A toy car's two gear motors each need a case that holds two planetary stages and carries the output shaft. Depths run inward from the outer face of the car's power housing.

- Housing: wall 1.6 mm thick, with an opening 10.6 mm wide, and 10.5 mm high at its sides and 11.15 mm at its middle, that must stop the case turning. The nearest inside wall is 10.3 mm from the axis.
- Output: journal 7.4 mm across; its shoulder, 8.44 mm across, stops 4.15 mm deep. A 14 mm ring magnet turns with it at 5 to 8 mm.
- Planets: three a stage, 12 teeth, module 0.5, 20°, on a 5.25 mm radius, at 9.55 to 12.55 and 14.25 to 17.25 mm.
- Carriers: 14.4 mm across.
- Motor plate: 18.06 mm across, at 17.4 to 19 mm, with two opposite keys 6 mm wide reaching 9.8 mm from the axis.
- Load: 49 N mm stalled, 413 rpm, 30 N pull on the output.
- 100,000 a year.

The case is bearing, ring gear and torque anchor at once, so I mould it in acetal, which gives smooth teeth and, with grease, a good bearing. Everything inside opens toward the motor end, so one core forms it.

A single ring of 33 teeth, 9.4 to 17.4 mm deep, serves both stages. The wall behind the teeth is about 1.2 mm, which keeps the outside at 20.2 mm and clear of the housing. At stall each second-stage planet loads the ring with 49 × 33/42/8.25/3 = 1.6 N.

The output runs in a 7.65 mm bore with about 0.3 mm of clearance. The floor around it, 2.25 mm thick, takes the pull. The bore's countersink is only 0.2 mm deep and 8.05 mm across at the floor: at 0.4 mm deep it would be 8.45 mm across, and the 8.44 mm shoulder would miss the flat and bear with its edge on the slope. As it is, the flat ring under the shoulder carries the 30 N at 6 MPa. Ahead of the teeth the room is 15.4 mm across, so the magnet turns free.

A nose 10.4 mm square sits in the housing's opening and stops rotation by its corners. Two notches of 6.1 mm in the rim take the motor plate's keys.

The model, in CadQuery:

```python
"""Gear case. Ring teeth for both stages, a bearing for the output, two notches for the motor plate's keys and a square nose that keys it in the housing."""

import math
import cadquery as cq

PITCH = 8
DRAFT = 0.7
FINE_ANGLE = 20
FINE_MODULE = 0.5
SUN_TEETH = 9
PLANET_TEETH = 12
FINE_BACKLASH = 0.06
RING_TEETH = SUN_TEETH + 2 * PLANET_TEETH
PLANET_W = 3
CARRIER_T = 1.4
END_PLAY = 0.15
OUTPUT_DEPTH = 8
STAGE_2 = OUTPUT_DEPTH + CARRIER_T + END_PLAY
CARRIER_AT = STAGE_2 + PLANET_W + END_PLAY
STAGE_1 = CARRIER_AT + CARRIER_T + END_PLAY
PLATE_AT = STAGE_1 + PLANET_W + END_PLAY
MOTOR_AT = PLATE_AT + 1.6
CASE_R = 10.1
CASE_SEAT_R = 9
CASE_ROOM_R = 7.7
CASE_FLOOR = 4
NOSE_W = 10.4
OUTPUT_BORE = 7.65
KEY_W = 6
UNIT_WALL = 1.6
LOW = (True, True, False)


def polar(r, angle):
    return r * math.cos(angle), r * math.sin(angle)


def gear_outline(teeth, root, tip, half_angle):
    """Teeth whose flank lies half_angle(r) from their middle; one tooth points along +x."""
    flank = [(r, half_angle(r)) for r in (root, 0.6 * root + 0.4 * tip, tip)]
    step = 2 * math.pi / teeth
    outline = cq.Workplane("XY").moveTo(*polar(root, -flank[0][1]))
    for k in range(teeth):
        mid = k * step
        rising, falling = ([polar(r, mid + s * a) for r, a in flank] for s in (-1, 1))
        outline = (
            outline.threePointArc(rising[1], rising[2])
            .threePointArc(polar(tip, mid), falling[2])
            .threePointArc(falling[1], falling[0])
            .threePointArc(polar(root, mid + step / 2), polar(root, mid + step - flank[0][1]))
        )
    return outline.close().val()


def spur_outline(module, teeth, backlash, addendum=0.9, dedendum=1.15, pressure_angle=FINE_ANGLE):
    r, angle = module * teeth / 2, math.radians(pressure_angle)
    base, involute = r * math.cos(angle), lambda a: math.tan(a) - a
    return gear_outline(teeth, r - dedendum * module, r + addendum * module,
                        lambda at: (math.pi * module / 2 - backlash) / (2 * r) + involute(angle) - involute(math.acos(min(base / at, 1))))


def ring_outline(eased):
    """The room inside the ring's teeth; eased widens it for draft."""
    return spur_outline(FINE_MODULE, RING_TEETH, -FINE_BACKLASH / 2 - 1.6 * eased, 1.05 + 2 * eased, 0.65 - 2 * eased)


front = UNIT_WALL + 0.15
nose_h = UNIT_WALL + 0.1
nose = (
    cq.Workplane("XY", origin=(0, 0, front - nose_h))
    .box(NOSE_W, NOSE_W, nose_h, centered=LOW)
    .edges("|Z")
    .chamfer(0.6)
)
body = (
    cq.Workplane(cq.Plane(origin=(0, 0, MOTOR_AT), xDir=(1, 0, 0), normal=(0, 0, -1)))
    .circle(CASE_R)
    .extrude(MOTOR_AT - front, taper=DRAFT - 0.1)
)
room = (
    cq.Workplane("XY", origin=(0, 0, CASE_FLOOR))
    .circle(CASE_ROOM_R)
    .extrude(STAGE_2 - CASE_FLOOR, taper=0.1 - DRAFT)
)
ring = cq.Solid.makeLoft(
    [
        ring_outline(eased).moved(cq.Location((0, 0, z), (0, 0, 1), 180 / RING_TEETH))
        for z, eased in ((STAGE_2 - END_PLAY, 0), (PLATE_AT + 0.1, 0.09))
    ],
    True,
)
seat = (
    cq.Workplane("XY", origin=(0, 0, PLATE_AT))
    .circle(CASE_SEAT_R - 0.01)
    .extrude(PITCH, taper=-DRAFT)
)
notches = cq.Workplane("XY", origin=(0, 0, PLATE_AT)).box(KEY_W + 0.1, 3 * CASE_R, PITCH, centered=LOW)
bore = cq.Workplane("XY").circle(OUTPUT_BORE / 2).extrude(OUTPUT_DEPTH, taper=-DRAFT + 0.1)
# a small countersink, which leaves the output's shoulder a flat ring to bear on
countersink = cq.Solid.makeCone(OUTPUT_BORE / 2, OUTPUT_BORE / 2 + 0.2, 0.2, pnt=cq.Vector(0, 0, CASE_FLOOR - 0.2))

case = (
    nose.union(body)
    .cut(room)
    .cut(cq.Workplane(obj=ring))
    .cut(seat)
    .cut(notches)
    .cut(bore)
    .cut(cq.Workplane(obj=countersink))
)

result = case
```
